- A vertical ball screw hangs from a pair of angular contact bearings, pushed into their housing from below. This part keeps them there.
- Datum: the screw's axis and the bearings' lower face.
- Bearings: 22 mm outside; only the outer ring may be touched, outside 18 mm diameter. They stand 0.3 mm proud of the housing.
- The 12 mm screw turns through the middle.
- Housing face: aluminium, 56 x 42 mm, with four M3 threads on a 28 mm square, 7 mm deep.
- Load: up to 537 N downward, when the motor lifts at its peak.
- Indoors, light oil.
- 120 a year.

If this plate lets go, the screw and its load drop, so it takes the full 537 N.

A flat plate does the job: 4 mm S235, laser-cut and zinc plated, 40 x 40 mm with 3 mm corners. It stays inside the housing's 42 mm face.

The bore is 18 mm. It bears on the outer ring only and leaves 3 mm round the turning screw. Because the bearings stand proud, the plate seats on them and not on the housing, and the 0.3 mm gap lets the screws clamp.

Four 3.4 mm holes match the M3 threads; each screw takes 134 N of the load. Across the bore, 22 mm of width remains. Half the load, 268 N, on a 7.6 mm lever gives 2040 N mm over a section modulus of 59 mm³, or 35 MPa. The screws' own clamping adds to that, and it is the larger part. At 0.3 N m each M3 screw pulls with about 500 N, 2000 N in all, which adds 130 MPa. Together that makes 165 MPa, under the 235 MPa at which S235 yields, and the clamping stays well above the 537 N load. The usual 1.2 N m for M3 would give about 520 MPa and bend the plate, so the screws are tightened to 0.3 N m and held by medium thread locker.

The model, in build123d:

```python
"""Z retainer."""

from functools import cache
from build123d import *

CLEAR = {3: 3.4, 4: 4.5, 5: 5.5, 6: 6.6, 8: 9, 10: 11}
UP = (0, 0, 1)
RIGHT = (1, 0, 0)
AFT = (0, 1, 0)
BELOW = (Align.CENTER, Align.CENTER, Align.MAX)
ADD, CUT = Mode.ADD, Mode.SUBTRACT


def at(x=0, y=0, z=0, up=UP, along=None):
    """A place whose z points along up, and whose x along along."""
    return Plane((x, y, z), along or (AFT if abs(up[0]) > 0.9 else RIGHT), up).location


def pm(half, middle=0):
    return (middle - half, middle + half)


def grid(xs, ys):
    return [(x, y) for x in xs for y in ys]


def mid(pair):
    return (pair[0] + pair[1]) / 2


def span(pair):
    return pair[1] - pair[0]


def on_z(z, points, up=UP):
    return [at(x, y, z, up) for x, y in points]


def drill(places, d, deep):
    with Locations(*places):
        Cylinder(d / 2, deep, align=BELOW, mode=CUT)


def slab(xs, ys, zs, corner, mode=ADD):
    """A plate or a window with rounded corners."""
    with BuildSketch(Plane.XY.offset(zs[0])) as outline:
        with Locations((mid(xs), mid(ys))):
            RectangleRounded(span(xs), span(ys), corner)
    extrude(outline.sketch, amount=span(zs), mode=mode)


RETAINER_T = 4
Z_RETAINER_SCREWS = grid(pm(14), pm(14))


@cache
def make_z_retainer():
    with BuildPart() as plate:
        slab(pm(20), pm(20), (-RETAINER_T, 0), 3)
        drill([at()], 18, RETAINER_T)
        drill(on_z(0, Z_RETAINER_SCREWS), CLEAR[3], RETAINER_T)
    return plate.part


result = make_z_retainer()
```
